A wire terminal is closed by a screw that turns in place and pulls a threaded frame towards its head. Distances are measured forward from the copper strap that its tip bears on.
- The frame's thread is M6 x 1 and 3.05 mm long. Its front face moves from 3.25 mm out to 11.35 mm out.
- The case's front wall starts 14.7 mm out, with a 6.8 mm access hole. Behind the wall is a bore of 8.1 mm.
- The screw must never fall out through the hole.
- Tightening torque 3 Nm, with a cross or a flat screwdriver; clamping force about 2.5 kN.
- Indoor use, 200,000 a year.

At 200,000 a year this is a cold-headed screw with a rolled thread, in 23MnB4, hardened and zinc plated.

The 7.8 mm head turns in the bore but can't leave through the 6.8 mm hole. Head and shank together are 14.6 mm long, which leaves 0.1 mm of end play.

Thread can't be rolled right up to the head, so there is a neck 1 mm long and 4.7 mm across. The frame's thread passes over it. Fully closed, the frame stops 0.25 mm short of the head with 2.3 mm of thread still engaged.

The neck is the weak section in torsion: 16 × 3000 / (π × 4.7³) ≈ 147 MPa, easy for hardened steel. The head is 3 mm high and takes a cross recess 2.2 mm deep, plus a slot of 1 x 1.2 mm for flat blades.

The part in CadQuery (millimetres):

```python
"""Terminal screw. z = 0 is the underside of the head, 11.6 mm out from the strap; +z points forward."""

import cadquery as cq

SCREW_D = 6
SCREW_L = 11.6
NECK_D = 4.7
NECK_L = 1
HEAD_D = 7.8
HEAD_H = 3
HEAD_R = 0.6
CROSS_L, CROSS_W, CROSS_DEEP, SLOT_W, SLOT_DEEP = 5, 1.3, 2.2, 1, 1.2


def screw_cross():
    # the ticks of a PZ2 recess, each joined to the opposite one
    tick = [(0, -0.6), (0.4 * CROSS_L, 0), (0, 0.6), (-0.4 * CROSS_L, 0), (0, -0.6)]
    return (
        cq.Sketch()
        .rect(CROSS_L, CROSS_W)
        .rect(CROSS_W, CROSS_L)
        .regularPolygon(1.5 * CROSS_W, 4)
        .polygon(tick, angle=45)
        .polygon(tick, angle=135)
        .clean()
    )


screw = (
    cq.Workplane("XY")
    .circle(HEAD_D / 2)
    .extrude(HEAD_H)
    .faces(">Z")
    .edges()
    .fillet(HEAD_R)
    .faces("<Z")
    .workplane()
    .circle(NECK_D / 2)
    .extrude(NECK_L)
    .faces("<Z")
    .workplane()
    .circle(SCREW_D / 2)
    .extrude(SCREW_L - NECK_L)
)

# straight-sided cross recess
recess = (
    cq.Workplane("XY", origin=(0, 0, HEAD_H))
    .placeSketch(screw_cross())
    .extrude(-CROSS_DEEP)
)
slot = cq.Workplane("XY", origin=(0, 0, HEAD_H)).box(2 * HEAD_D, SLOT_W, 2 * SLOT_DEEP)

result = screw.cut(recess).cut(slot)
```
